Each trolley of an overhead carrier rolls on top of an I-shaped rail and reaches round it. This part closes the trolley under the rail and holds the pin from which the load hangs.

- Datum: the trolley's middle, at the rail's underside. The part's top face lies 13 mm below.
- Two side plates carry it; their inner faces are 230 mm apart along the rail.
- The pin stands upright in the middle, enters from above and has a 50 mm neck with a head that rests on top. It brings up to 11.2 kN downward and 410 Nm of tilt along the rail.
- Four guide rollers stand on top, with axes 60.25 mm across and 98 mm along from the middle. Their 12 mm studs are eccentric by 1 mm.
- Dusty, unheated hall; 240 a year.

Weight and tilt both bend this plate between the side plates, and the pin's hole takes away the middle. At 190 wide and 25 thick, 140 mm of width remains beside the hole. Weight gives 0.64 kNm and tilt 0.21 kNm, together about 58 MPa in S355. The thickness also gives the pin a 25 mm long seat against tilting.

The outline is a plain rectangle, 190 x 230, cut by plasma. The 50 mm seat and the four 12 mm stud holes are then machined, since a plasma-cut edge can't hold a press fit. A 1 mm chamfer on top leads the pin in.

The stud holes lie 97 mm from the middle along the rail, 1 mm inside the rollers' axes. Turning a stud therefore moves its roller toward or away from the rail, which takes up whatever the trolley's welding draws. Paint covers all but the fits.

The model, in OpenSCAD:

```openscad
// Lower plate; z = 0 is its underside, 38 mm below the rail's underside.

$fn = 96;

RAIL_W = 60;
CHEEK_Y = 115;
LOWER_T = 25;
LOWER_W = 190;
GUIDE_D = 60;
GUIDE_Y = 98;
GUIDE_PLAY = 0.25;
GUIDE_X = (RAIL_W + GUIDE_D) / 2 + GUIDE_PLAY;
STUD_D = 12;
STUD_THROW = 1;
PIN_NECK = 50;
NECK_CHAMFER = 1;
eps = 0.01;

// A through hole's cutter, open at both faces of the plate.
module drill(diameter) {
    translate([0, 0, -eps])
        cylinder(d = diameter, h = LOWER_T + 2 * eps);
}

module grid(pitch_x, pitch_y) {
    for (x = [-pitch_x / 2, pitch_x / 2], y = [-pitch_y / 2, pitch_y / 2])
        translate([x, y, 0])
            children();
}

difference() {
    translate([-LOWER_W / 2, -CHEEK_Y, 0])
        cube([LOWER_W, 2 * CHEEK_Y, LOWER_T]);

    drill(PIN_NECK);
    translate([0, 0, LOWER_T - NECK_CHAMFER - eps])
        cylinder(
            r1 = PIN_NECK / 2 - eps,
            r2 = PIN_NECK / 2 + NECK_CHAMFER + eps,
            h = NECK_CHAMFER + 2 * eps
        );

    grid(2 * GUIDE_X, 2 * (GUIDE_Y - STUD_THROW))
        drill(STUD_D);
}
```
